A diaphragm pump's main valve needs its moving spool. It runs in a hardened stainless sleeve with a plain 11 mm bore.

From the sleeve's middle the ports are at 0 (supply), ±10 (the two air chambers) and ±20 (exhaust). Each has four 3 mm holes. In one end position the spool must join supply to one chamber and open the other to exhaust. In the other end position it must do the reverse. Both times the holes should be fully open.

Rubber stops with a 7 mm hole face the spool at ±32.7. Signal air at up to 7 bar arrives at one end while the other is vented, and gives 66 N to move it. It changes over about 400 times a minute. The air is damp and filtered to 5 micron. Volume: 8,000 a year.

O-rings would have to cross 3 mm holes at every change and would be cut, so the spool seals by metal fit. It is 420 stainless, hardened, and ground to suit its own sleeve at 10.99, which leaves 0.01 of play. The two stay together as a pair. Leakage is an estimated 3 to 6 L/min of free air, to be tested.

A land 4 wide covers a 3 mm hole with 0.5 to spare on each side. To clear it fully the spool must move 3 + 0.5 = 3.5 from the middle. The stops then give the length: 2 × (32.7 − 3.5) = 58.4.

Three necks 7 across link the ports, a middle one 16 long and two of 13.5. The ring round a neck is π/4 × (11² − 7²) = 57 mm², twice the area of a port's four holes, so the necks don't throttle the air. The ends have 0.4 chamfers.

The part in CadQuery (millimetres):

```python
"""Valve spool."""

import cadquery as cq

MAIN_SHIFT = 3.5
SLEEVE_END = 33
SPOOL_D = 10.99
BUMPER_SQUEEZE = 0.3
BUMPER_Z = SLEEVE_END - BUMPER_SQUEEZE

SPOOL_END, SPOOL_CHAMFER = BUMPER_Z - MAIN_SHIFT, 0.4
# (middle, width, root diameter)
SPOOL_GROOVES = [(0, 16, 7), (-18.75, 13.5, 7), (18.75, 13.5, 7)]

result = (
    cq.Workplane("XY")
    .cylinder(2 * SPOOL_END, SPOOL_D / 2)
    .faces("|Z")
    .edges()
    .chamfer(SPOOL_CHAMFER)
)

for z, w, d in SPOOL_GROOVES:
    groove = (
        cq.Workplane("XY", origin=(0, 0, z - w / 2))
        .circle(SPOOL_D)
        .circle(d / 2)
        .extrude(w)
    )
    result = result.cut(groove)
```
